A jointed arm carries a touchscreen and swings 60° by hand about this pivot, which must also hold it wherever it is left. Heights are from the top of the fixed aluminium bracket. In the bracket is a 10.00 mm bore, 6.4 mm deep, over a 2 mm floor with a 4.5 mm hole. Above lie a nylon washer, 1.6 mm thick with a 10.2 mm bore, and the arm's eye, 10 mm thick with a 10.07 mm bore. Two disc springs, 20 x 10.2 mm, sit in a recess in the eye's top and give the wanted 600 N when held down level with that top, at 11.6 mm. A push of 50 N on the screen's far edge, with the screen's weight, tilts the joint with 17 N·m. One per machine makes 300 a year.

The friction depends on the springs' height, so I let the pin set it without adjustment. It is a headed pin, turned from C45 steel and blackened. It is pressed in until it reaches the bore's floor, and the head's underside then stands at 11.6 mm.

The shank is 10.03 mm in diameter: 0.03 mm tight in the bracket, and 0.04 mm free in the arm's eye. One diameter serves both, and a 0.6 mm taper at the end starts the press. The head is 20 mm across, to cover the springs, and 1.5 mm thick.

The springs pull at the press fit all the time, so an M4 thread in the foot, 7.5 mm deep, takes a screw through the bracket's floor as a second hold.

That thread hollows the shank where it leaves the bracket, which is also where the bending is greatest: 17,000 N·mm / 96 mm³ = 177 MPa, within what C45 carries.

CAD program (build123d, mm):

```python
"""Arm pin. It is pressed into the bracket until it seats, which sets the disc springs under its head."""

from build123d import *

UP = (0, 0, 1)
DOWN = (0, 0, -1)
RIGHT = (1, 0, 0)
BACK = (0, 1, 0)
CUT, ADD = Mode.SUBTRACT, Mode.ADD
HANGS = (Align.CENTER, Align.CENTER, Align.MAX)


def facing(frame, points, way):
    """A place at each point of a frame, with its z turned that way."""
    return [frame * Plane(p, x_dir=BACK if way[0] else RIGHT, z_dir=way).location for p in points]


EYE_T = 10
THRUST_WASHER = 1.6
ARM_PIN_D = 10
ARM_PIN_SUNK = 6.4
ARM_PIN_HEAD = (20, 1.5)
THREAD = {2: 0.4, 2.5: 0.45, 3: 0.5, 4: 0.7, 5: 0.8, 6: 1}


def drilled(places, d, depth):
    with Locations(*places):
        Cylinder(d / 2, depth, align=HANGS, mode=CUT)


def threaded(places, m, depth, blind=True):
    drilled(places, m, depth)
    if blind:
        drilled(places, m - THREAD[m], depth + 3 * THREAD[m])


def here(points, way=UP):
    return facing(Pos(), points, way)


def turned(*profile, mode=ADD):
    """Revolves (diameter, z) points about z."""
    with BuildSketch(Plane.XZ) as half:
        Polygon(*[(d / 2, z) for d, z in profile], align=None)
    revolve(half.sketch, Axis.Z, mode=mode)


ARM_PIN_NECK, ARM_PIN_THREAD = THRUST_WASHER + EYE_T, 7.5
ARM_PIN = [(ARM_PIN_D - 1.2, -ARM_PIN_SUNK), (ARM_PIN_D + 0.03, 0.6 - ARM_PIN_SUNK), (ARM_PIN_D + 0.03, ARM_PIN_NECK), (ARM_PIN_HEAD[0], ARM_PIN_NECK), (ARM_PIN_HEAD[0], ARM_PIN_NECK + ARM_PIN_HEAD[1])]

with BuildPart() as pivot:
    turned((0, -ARM_PIN_SUNK), *ARM_PIN, (0, ARM_PIN[-1][1]))
    chamfer(pivot.edges().group_by(Axis.Z)[-1], 0.5)
    threaded(here([(0, 0, -ARM_PIN_SUNK)], DOWN), 4, ARM_PIN_THREAD)

result = pivot.part
```
